- Turning head on top of a cleaning robot that holds the arm for its water hose.
- Datum: top of the spindle's flange, on its axis; the arm points along −x.
- Flange: 44 across, 6 thick, with M4 threads on a 34 circle at 30, 90, 270 and 330 degrees from +x.
- A push-in elbow is already tightened in the flange: body 20 across, tube axis at z 23, reaching to x −29. The head must go on over it.
- Arm: 16 mm aluminium tube from x −38 to −490, with a 12 mm water tube inside. It must not turn or pull out.
- A fixed collar round the flange has a 53 bore and its top at z 0.5.
- Loads: 2 kg of hose about 0.6 m out, or a 50 N sideways tug at x −490.
- The top must open for access to the elbow. Sun and rain. 50 a year.

The elbow is in the way, so the floor has a keyhole: a 22.5 mm hole with a 21.5 wide slot out to x −31. The head drops straight over it. The slot takes the place of any screws on the arm's side, which leaves four M4 on washers, two opposite the arm and one at each side. The hose's 12 N m puts about 120 N on each rear screw.

The arm sits in a 16.4 socket, 42 mm long, and an M5 dog-point screw at x −55 locks it. A 50 N tug gives 20 N m at the socket's mouth, so the teardrop body keeps 7 mm or more beside the socket, except at its rounded mouth, and it is printed solid.

The hub, 50 across, dips 3.5 mm into the collar and recesses over the flange. Above the 10 mm floor a 52 mm room gives access to elbow and screws.

ASA stands the sun, and 50 a year pays for no mould.

The model, in CadQuery:

```python
"""Swivel head. It sits on the spindle's flange at z = 0."""

import cadquery as cq
from math import cos, radians, sin, sqrt

CLEAR = {3: 3.4, 4: 4.5, 5: 5.5, 6: 6.6}


def circle_points(d, count, first=45):
    return [(d / 2 * cos(radians(first + 360 * k / count)), d / 2 * sin(radians(first + 360 * k / count))) for k in range(count)]


ELBOW_D = 20
ELBOW_H = 23
ELBOW_REACH = 29
HEAD_SCREWS, HEAD_KEYHOLE = [p for p in circle_points(34, 6, 30) if p[0] > -1], (ELBOW_REACH + 2, ELBOW_D + 1.5)  # the head drops over the elbow, which is tightened first
SPINDLE_FLANGE = 44
HEAD_R = 35
HEAD_NOSE = 80
HEAD_LOW = 3
HEAD_H = 40
HEAD_HUB, HEAD_FLOOR, HEAD_ROOM = 50, 10, 52  # its hub reaches down into the collar
LID_SCREW_XS, ARM_LOCK_X = (-71, 30.5), -55
HOSE_ARM_D = 16
HOSE_ARM_ROOT = 38


def block(xs, ys, zs):
    size = [v[1] - v[0] for v in (xs, ys, zs)]
    return cq.Workplane("XY", origin=(xs[0], ys[0], zs[0])).box(*size, centered=False)


def insert_holes(points, z, d, length):
    """For heat-set inserts, with room under them for the screws' tips."""
    return cq.Workplane("XY", origin=(0, 0, z)).pushPoints(points).circle((d + 1) / 2).extrude(-(length + 1.5))


def teardrop(z, height):
    """The head's round end and the tangents to its nose, which is cut off square."""
    lean = (HEAD_R - 15) / HEAD_NOSE
    side = sqrt(1 - lean * lean)
    return (
        cq.Workplane("XY", origin=(0, 0, z))
        .moveTo(-HEAD_NOSE, 15 / side)
        .lineTo(-HEAD_R * lean, HEAD_R * side)
        .threePointArc((HEAD_R, 0), (-HEAD_R * lean, -HEAD_R * side))
        .lineTo(-HEAD_NOSE, -15 / side)
        .close()
        .extrude(height)
        .edges("|Z").edges("<X").fillet(4)
    )


key_y = (-HEAD_KEYHOLE[1] / 2, HEAD_KEYHOLE[1] / 2)

head = (
    teardrop(HEAD_LOW, HEAD_H - HEAD_LOW)
    .faces("<Z").edges().chamfer(2.5)
    .union(cq.Workplane("XY", origin=(0, 0, -3)).circle(HEAD_HUB / 2).extrude(HEAD_LOW + 3))
    .cut(cq.Workplane("XY").circle((SPINDLE_FLANGE + 0.5) / 2).extrude(-3))
    .cut(cq.Workplane("XY").circle((HEAD_KEYHOLE[1] + 1) / 2).extrude(HEAD_FLOOR))
    .cut(block((-HEAD_KEYHOLE[0], 0), key_y, (-3, HEAD_FLOOR)))
    .cut(cq.Workplane("XY", origin=(0, 0, HEAD_FLOOR)).circle(HEAD_ROOM / 2).extrude(HEAD_H))
    .cut(block((4 - HOSE_ARM_ROOT, 0), key_y, (HEAD_FLOOR, HEAD_H)))
    .cut(cq.Workplane("YZ", origin=(-HOSE_ARM_ROOT, 0, ELBOW_H)).circle((HOSE_ARM_D + 0.4) / 2).extrude(-HEAD_NOSE))
    .cut(cq.Workplane("YZ", origin=(-20, 0, ELBOW_H)).circle(13 / 2).extrude(-HEAD_NOSE))
    .cut(cq.Workplane("XY", origin=(ARM_LOCK_X, 0, ELBOW_H)).circle(6 / 2).extrude(HEAD_H))
    .cut(cq.Workplane("XY").pushPoints(HEAD_SCREWS).circle(CLEAR[4] / 2).extrude(HEAD_FLOOR))
    .cut(insert_holes([(x, 0) for x in LID_SCREW_XS], HEAD_H, 3, 5))
)

result = head
```
